At the boom's tail, the elbow actuator's rod eye is held in a fork. Two of these ears make the fork, so we need fifty a year.

The eye has a 16 mm bore, is 28 mm wide and 32 mm across its outside. Its axis lies 45 mm ahead of the front face of the tail plate, which is S355 steel. On that face there is a flat 46 mm high for the ears, reaching 24 mm above the axis and 22 mm below. The pin through eye and ears is 16 mm.

The actuator pulls or pushes with 22 kN, shared by both ears, always within 6° of the boom's length. The eye must swing freely, and the pin must go in by hand after the fork is joined to the plate.

The tail plate is S355, so the ear is too, and it is welded on. A plain profile cut by laser from 10 mm plate is enough.

It is 36 mm high, which leaves 6 mm above and 4 mm below on the 46 mm flat for the weld. Each ear takes 11 kN. Beside the hole that is 11,000 / ((36 − 16) × 10) = 55 MPa, and the pin bears with 11,000 / (16 × 10) = 69 MPa. The pull strays at most 6° from the ear's length, so bending at the root stays low, and the ear needs no taper or rib.

The front end reaches 18 mm past the axis and is rounded by 17 mm, which keeps about 10 mm of metal round the finished hole. Welding moves the ears a little, and a hole cut at 16 mm would leave the reamer no metal to true it with. The laser therefore cuts it at 14 mm, which leaves 1 mm all round. Once the fork is welded, both holes are bored in line to 15.75 mm, as a drill would follow the shifted holes, and then reamed to 16 mm, so the pin slides through both.

The part in OpenSCAD (millimetres):

```openscad
// Tail ear, lying flat: the origin is on the pin's axis, x points forward, y runs along its height, and the tail plate's front face is at x = -45.

$fn = 96;

EYE = 16;
BORE_STOCK = 2;  // left in the hole by the laser; the welded fork is bored and reamed in line to EYE
OUTER_X = [-640, 295];
TAIL_EYE = [-595, -104];
EAR_T = 10;

half_height = 18;
corner_r = 17;
eps = 0.01;

reach = TAIL_EYE[0] - OUTER_X[0];

module outline() {
    inset = half_height - corner_r;
    hull() {
        translate([-reach, -half_height])
            square([reach, 2 * half_height]);
        for (y = [-inset, inset])
            translate([inset, y])
                circle(r = corner_r);
    }
}

difference() {
    linear_extrude(EAR_T)
        outline();
    translate([0, 0, -eps])
        cylinder(d = EYE - BORE_STOCK, h = EAR_T + 2 * eps);
}
```
